Two of these parts hold the end plates of a tiny gearbox parallel and at the right distance. The plates are brass, 1 mm and 1.5 mm thick, with reamed 2 mm holes at (6.2, 2.5) and (−6.2, −2.5) mm from the output axis. Between them turns a lay shaft whose shoulders are 4.4 mm apart; it needs 0.1 to 0.2 mm of end play. Its wheel, 8.1 mm across, turns about (4.05, −2.84), and screw heads 2.4 mm across stand at (±4.5, 0). The motor hangs from one plate, and the twist between the plates stays under 20 N mm. With two gearboxes in each product, 12,000 are needed a year.

Length is the size that matters. The body is 4.55 mm between shoulders, which gives the lay shaft 0.15 mm of end play, the middle of the range.

The body is 3 mm in diameter. That leaves 0.2 mm to the lay wheel and 0.3 mm to the nearest screw head, so it cannot grow much. The load is slight: 20 N mm over the 13.4 mm between the two pillars is 1.5 N each.

Each end has a tenon of 2.02 mm, a 0.02 mm press in the reamed hole, so no screws are needed. Tenons are 0.95 mm long and stay just below the outer face of the thinner plate. Chamfers of 0.15 mm start them straight.

Free-cutting brass suits a part this small. Both tenons are turned in one chucking, the rear one with the parting blade, so the shoulders come out parallel and their distance repeats.

CAD program (CadQuery, mm):

```python
"""Pillar. Its tenons are pressed into both gear plates, up to their shoulders."""

import cadquery as cq

MOTOR_FACE = 23
FINE_EDGE = 0.15  # lead-ins in the gearbox
FRONT_PLATE_T = 1
PILLAR_D = 3
PILLAR_HOLE = 2
PILLAR_PRESS = 0.02
TENON_L = 0.95
THRUST_PLATE_AT = 28.55
PILLAR_L = THRUST_PLATE_AT - MOTOR_FACE - FRONT_PLATE_T

pillar = (
    cq.Workplane("XY")
    .workplane(offset=-TENON_L)
    .circle((PILLAR_HOLE + PILLAR_PRESS) / 2)
    .extrude(PILLAR_L + 2 * TENON_L)
    .edges("%CIRCLE")
    .chamfer(FINE_EDGE)
    .union(cq.Workplane("XY").circle(PILLAR_D / 2).extrude(PILLAR_L))
)

result = pillar
```
